The cover closes a power box 529 mm wide and carries its exhaust fans. Seen from above, x runs right and y rearward from the centre.

It lies on the side walls' flanges: M4 screws at x ±255, y 0, ±69, ±138. The rear panel's inner face stands at y 180.5 and screws to the cover, M3, 9 mm below the top, at x ±50, ±150, ±230. The front panel's inner face is at y −180.5; it isn't fixed to the cover and comes off for service. The wall flanges leave 483 mm between them.

Four 60 mm fans hang below, M3 on a 50 mm square, at (−124, 42), (−25, 42), (122, 42), (−124, −42). A socket bracket hangs from M3 screws at (64, −83.5), (126, −83.5), (126, −108). Live parts lie underneath, so IP20 applies. Clean room, wiped with alcohol. Sixty a year.

Punched and bent 1.52 mm steel, nickel plated, gives a cover that has no paint to shed and that bonds to earth through its screws.

The sheet lies between the front and rear panels with 0.3 mm of play at each. Both long edges fold down 18 mm, which stiffens them. The rear fold is 479 mm long, lies against the rear panel and takes its six screws at mid-height. The front fold is 474 mm long and stands 1 mm back, so the front panel comes and goes without rubbing.

Each fan blows through 26 slots of 15 × 3 mm, all from one punch tool. The middle six rows have three slots, and the two rows at each end only two. A third slot there would run into the fan screws at the corners of the 50 mm square. The four grilles open 4,680 mm² in all, and 3 mm slots keep fingers out.

CAD program (CadQuery, mm):

```python
"""Top cover."""

import cadquery as cq

T = 1.52                                # 16 gauge sheet
WIDTH, DEPTH = 529, 364                 # over the walls, over the panels
FACE = DEPTH / 2
FLANGE_Y = FACE - T                     # where the panels bear
RELIEF, PAST_BEND = 2, 1                # width of a bend relief, and its reach past the bend
EAR_PLAY, COVER_PLAY, COVER_CORNER = 0.3, 1, 3   # COVER_PLAY: between its front fold and the front panel
REAR_FOLD, FRONT_FOLD = 479, 474        # lengths of the folds that lie between the walls' flanges
COVER_FOLD = 18
EDGE_X = 255
COVER_YS = [69 * i for i in range(-2, 3)]
SILL_XS = [-150, -50, 50, 150]
HEAD_XS, HEAD_Z = [-230, *SILL_XS, 230], 9       # HEAD_Z: from the cover's outer face
BRACKET_SCREWS = [(64, -83.5), (126, -83.5), (126, -108)]
CLEARANCE = {3: 4.5, 4: 5.5}            # roomy: the patterns lie across bends
CLINCH_HOLE = 4.2                       # for an M3 clinch nut
FANS = [(-124, 42), (-25, 42), (122, 42), (-124, -42)]
FAN_PITCH = 50
FAN_HOLE = 3.4
SLOT, SLOT_PITCH, GRILLE, GRILLE_ENDS = (15, 3), (18, 6), (3, 6), (2, 2)


def fold(body, y, side, length, height, relief=RELIEF):
    """Turns an edge up, between two reliefs. y: the flange's outer face, which looks toward side (-1 or 1) along y."""
    root = 2 * T + PAST_BEND
    gap = cq.Workplane(origin=(0, y, 0)).box(length + 2 * relief, 2 * root, T, centered=(True, True, False))
    flange = (
        cq.Workplane("YZ")
        .moveTo(y - side * root, 0)
        .lineTo(y - side * 2 * T, 0)
        .tangentArcPoint((side * 2 * T, 2 * T))
        .lineTo(y, height)
        .lineTo(y - side * T, height)
        .lineTo(y - side * T, 2 * T)
        .tangentArcPoint((-side * T, -T))
        .lineTo(y - side * root, T)
        .close()
        .extrude(length / 2, both=True)
    )
    return body.cut(gap).union(flange)


def pierce(body, points, d):
    """Round holes through the sheet."""
    return body.cut(cq.Workplane().pushPoints(points).circle(d / 2).extrude(T))


def slots(body, x, y, size, pitch, count):
    return body.cut(cq.Workplane(origin=(x, y, 0)).rarray(*pitch, *count).rect(*size).extrude(T))


cover = (
    cq.Workplane()
    .box(WIDTH, 2 * (FLANGE_Y - EAR_PLAY), T, centered=(True, True, False))
    .edges("|Z")
    .fillet(COVER_CORNER)
)
cover = fold(cover, -FLANGE_Y, -1, REAR_FOLD, COVER_FOLD)
cover = fold(cover, FLANGE_Y - COVER_PLAY, 1, FRONT_FOLD, COVER_FOLD)

# The cover lies with its outer face down, so y runs toward the front
for x, y in FANS:
    cover = slots(cover, x, -y, SLOT, SLOT_PITCH, GRILLE)
    for s in (-1, 1):
        end = s * (GRILLE[1] + GRILLE_ENDS[1]) / 2 * SLOT_PITCH[1]
        cover = slots(cover, x, -y + end, SLOT, SLOT_PITCH, GRILLE_ENDS)
cover = pierce(
    cover,
    [(x + i * FAN_PITCH / 2, -y + j * FAN_PITCH / 2) for x, y in FANS for i in (-1, 1) for j in (-1, 1)],
    FAN_HOLE,
)

# Clearance holes for the fan bracket's screws and the walls' screws
cover = pierce(cover, [(x, -y) for x, y in BRACKET_SCREWS], CLEARANCE[3])
cover = pierce(cover, [(s * EDGE_X, y) for s in (-1, 1) for y in COVER_YS], CLEARANCE[4])

# Holes for the clinch nuts that take the rear panel's screws
cover = cover.cut(
    cq.Workplane("XZ", origin=(0, -FLANGE_Y, 0))
    .pushPoints([(x, HEAD_Z) for x in HEAD_XS])
    .circle(CLINCH_HOLE / 2)
    .extrude(-T)
)

result = cover
```
